Every servomotor, 20,000 a year, must carry its type, ratings and serial number where a fitter can read them from above, with the cables turned aside, for as long as the motor lives. The place is the painted top of the laminated stator, a flat 55 mm long and 34.6 mm wide between rounded edges, made up of the edges of 0.5 mm sheets; it gets warm, up to about 100 °C, and is splashed and wiped now and then.

Screws or rivets would go into the laminations and open the sealed stack, so the plate is a self-adhesive film. Polyester keeps its shape at 100 °C and stands wiping. At 0.1 mm it follows the slightly uneven sheet edges, where a stiff metal plate would bridge them.

The size is 41 x 29 mm. Centred across the flat, that leaves 2.8 mm on either side, so the film doesn't run onto the rounded edges, where it would start to lift. Along the stator there are 14 mm to spare for placing it by hand.

The corners have a radius of 2 mm, because a sharp corner is the first to peel. The outline is die-cut from printed film on a roll.

The part in build123d (millimetres):

```python
"""Rating plate."""

from math import acos, tan
from build123d import *

LABEL_T, LABEL_R = 0.1, 2
RATING_PLATE = (41, 29)


def outline(corners, plane=Plane.XY):
    """A face through corners (x, y) or (x, y, radius), anticlockwise on the plane."""
    points, edges, ends = [Vector(x, y) for x, y, *_ in corners], [], []
    for k, (point, (_, _, *radius)) in enumerate(zip(points, corners)):
        if not radius:
            ends.append((point, point))
            continue
        back, ahead = (points[k - 1] - point).normalized(), (points[(k + 1) % len(points)] - point).normalized()
        reach = radius[0] / tan(acos(back.dot(ahead)) / 2)
        ends.append((point + back * reach, point + ahead * reach))
        edges.append(Edge.make_tangent_arc(ends[-1][0], -back, ends[-1][1]))
    edges += [Edge.make_line(a[1], b[0]) for a, b in zip(ends, ends[1:] + ends[:1]) if (a[1] - b[0]).length > 1e-6]
    face = Face(Wire.combine(edges)[0])
    return plane * (face if face.normal_at().Z > 0 else -face)


def rectangle_corners(length, width, r):
    return [(x * length / 2, y * width / 2, r) for x, y in ((1, -1), (1, 1), (-1, 1), (-1, -1))]


def label_outline(length, width):
    return rectangle_corners(length, width, LABEL_R)


face = outline(label_outline(*RATING_PLATE))

with BuildPart() as label:
    extrude(face, LABEL_T)

result = label.part
```
